- Covers the cameras and the underside of a drone's nose. 20,000 a year.
- Datum: middle of the nose's front edge, at the underside of the body; y to the rear, depths downward.
- The nose cover above is 292 mm wide with 30 mm bevelled front corners, and the edges should line up. A hose valve behind means that the part must end before y 150.
- Threads in the body: M3 at x ±100, y 62 and 112.
- Depth camera: 116 by 22 mm, centred at y 94, 20 mm deep. Two lenses at x ±45, 14 mm across, reach depth 23 and must see straight down.
- Pilot camera: 62 mm wide, reaching back to y 43 and, when it looks down, to depth 48. Its foot, 3 mm thick, lies against the body back to y 60. It tilts and must stay free.
- Sun, chemicals, hosing and stones thrown up at landing.
- It comes off for camera service.

The lenses reach 23 mm down, so a shallow tray 28 mm deep covers them, with almost 3 mm between the lens faces and its floor. Two 20 mm holes open in front of them. They widen inward, so the core can form them.

The pilot camera hangs lower than any sensible cover. I leave a notch about 72 mm wide in the floor, open to the front and running back to y 49, in which it can tilt freely.

The rim follows the nose's outline, and the sides slope in toward the floor. The shell's wall is about 2.2 mm. Four deep wells carry the screws up to the body, so short M3 screws hold the tray directly against the body and the floor is not pulled in.

ASA keeps its colour and toughness in sunlight without paint. All openings and wells lie along the mould's pull, so no slides are needed.

The part in build123d (millimetres):

```python
"""Belly cover, in the aircraft's coordinates: z points up, and the brief's datum lies at (0, -374, 448)."""

from math import acos, cos, radians, tan
from build123d import *

LEFT = 1
RIGHT = -1
COVER_WALL = 2.2
NOSE_ROWS = [(448, 146, -374, -158), (535, 144, -367, -160), (570, 138, -356, -163), (592.2, 96, -328, -176)]  # z, half width, face, back
BELLY_Z, BELLY_BACK, BELLY_SCREWS = 420, -226, [(100, -312), (100, -262)]
STEREO_BASE = 45
STEREO_DOWN_Y = -280
CAMERA = (0, -348, 421)
CUT = Mode.SUBTRACT
Z = Vector(0, 0, 1)


def slope(angle):
    return tan(radians(angle))


def pairs(points):
    """Each point and its mirror image in x."""
    return [(side * p[0], *p[1:]) for p in points for side in (LEFT, RIGHT)]


def whole(half):
    """A symmetric outline from its +x half."""
    return [*half, *((-p[0], *p[1:]) for p in reversed(half))]


def rect(x0, x1, y0, y1):
    return [(x0, y0), (x1, y0), (x1, y1), (x0, y1)]


def outline(points, r=0.0, grow=0.0):
    """Sketch through corners (x, y) or (x, y, radius), rounded by r and moved outward by grow."""
    corners = [Vector(*p[:2]) for p in points]
    sense = 1 if sum(a.cross(b).Z for a, b in zip(corners, corners[1:] + corners[:1])) > 0 else -1
    arcs = []
    for k, corner in enumerate(corners):
        a, b = (corner - corners[k - 1]).normalized(), (corners[(k + 1) % len(corners)] - corner).normalized()
        corner += (a + b).cross(Z) * (sense * grow / (1 + a.dot(b)))
        radius, half = points[k][2] if len(points[k]) > 2 else r, acos(a.dot(b)) / 2
        radius = radius and max(radius + grow * (1 if a.cross(b).Z * sense > 0 else -1), 0.3)
        arcs.append((corner - a * radius * tan(half), corner + (b - a).normalized() * radius * (1 / cos(half) - 1), corner + b * radius * tan(half)))
    edges = []
    for k, arc in enumerate(arcs):
        edges.append(Edge.make_line(arcs[k - 1][2], arc[0]))
        if (arc[0] - arc[2]).length > 1e-6:
            edges.append(Edge.make_three_point_arc(*arc))
    return Face(Wire(edges))


def lofted(sketches, ruled=True):
    with BuildPart() as feature:
        loft(list(sketches), ruled=ruled)
    return feature.part


def pad(points, z0, z1, r=0.0, draft=1.0, lean=(0, 0), on=Plane.XY):
    """A drafted extrusion that narrows from z0 to z1; lean is its drift in x and y for each mm of z."""
    drift = Pos(lean[0] * (z1 - z0), lean[1] * (z1 - z0), z1)
    return lofted([on * Pos(0, 0, z0) * outline(points, r), on * drift * outline(points, r, -abs(z1 - z0) * slope(draft))])


def turned(profile, at=(0, 0), on=Plane.XY):
    """A profile of (radius, height) revolved about the plane's normal."""
    frame = Plane(on.from_local_coords((*at, 0)), on.x_dir, on.z_dir)
    with BuildPart() as feature:
        revolve(frame * (Plane.XZ * outline(profile)), Axis(frame.origin, frame.z_dir))
    return feature.part


def post(d, z0, z1, at=(0, 0), draft=1.0, on=Plane.XY):
    """A round boss, d across at z0, that narrows toward z1."""
    return turned([(0, z0), (d / 2, z0), (d / 2 - abs(z1 - z0) * slope(draft), z1), (0, z1)], at, on)


def nose_plan(half, face, back, corner=30):
    return whole([(half - corner, face), (half, face + corner), (half, back)])


def shell_body(rows, plans, wall):
    """A faceted cover from its rim to its crown; with a wall, the room inside it."""
    up = 1 if rows[-1] > rows[0] else -1
    sketches = [Pos(0, 0, z) * outline(plan, 12) for z, plan in zip(rows, plans)]
    if wall:
        insets = [(0, wall), *([(0.1 * wall, wall)] * (len(rows) - 3)), (0.5 * wall, 0.95 * wall), (wall, 0.5 * wall)]
        sketches = [Pos(0, 0, z - up * drop) * outline(plan, 12, -inset) for z, plan, (drop, inset) in zip(rows, plans, insets)]
    return lofted(sketches)


def belly_body(wall=0.0):
    rim, half, face, _ = NOSE_ROWS[0]
    plans = [nose_plan(half, face, BELLY_BACK), nose_plan(half - 2, face + 2, BELLY_BACK - 1), nose_plan(half - 22, face + 22, BELLY_BACK - 16)]
    return shell_body([rim, rim - 9, BELLY_Z], plans, wall)


def camera_notch():
    return pad(rect(-37, 37, -400, CAMERA[1] + 24), NOSE_ROWS[0][0] + 1, BELLY_Z - 1, 8, 2)


rim = NOSE_ROWS[0][0]
with BuildPart() as piece:
    add(belly_body())
    add(belly_body(COVER_WALL), mode=CUT)
    add([post(10.6, rim, BELLY_Z + 1, at, -1) for at in pairs(BELLY_SCREWS)])
    add([turned([(0, rim), (1.7, rim), (1.8, rim - 2.2), (3.3, rim - 2.2), (3.8, BELLY_Z), (0, BELLY_Z)], at) for at in pairs(BELLY_SCREWS)], mode=CUT)
    add(camera_notch(), mode=CUT)
    add([post(20, BELLY_Z, BELLY_Z + 3, (x, STEREO_DOWN_Y), -2) for x in (-STEREO_BASE, STEREO_BASE)], mode=CUT)

result = piece.part
```
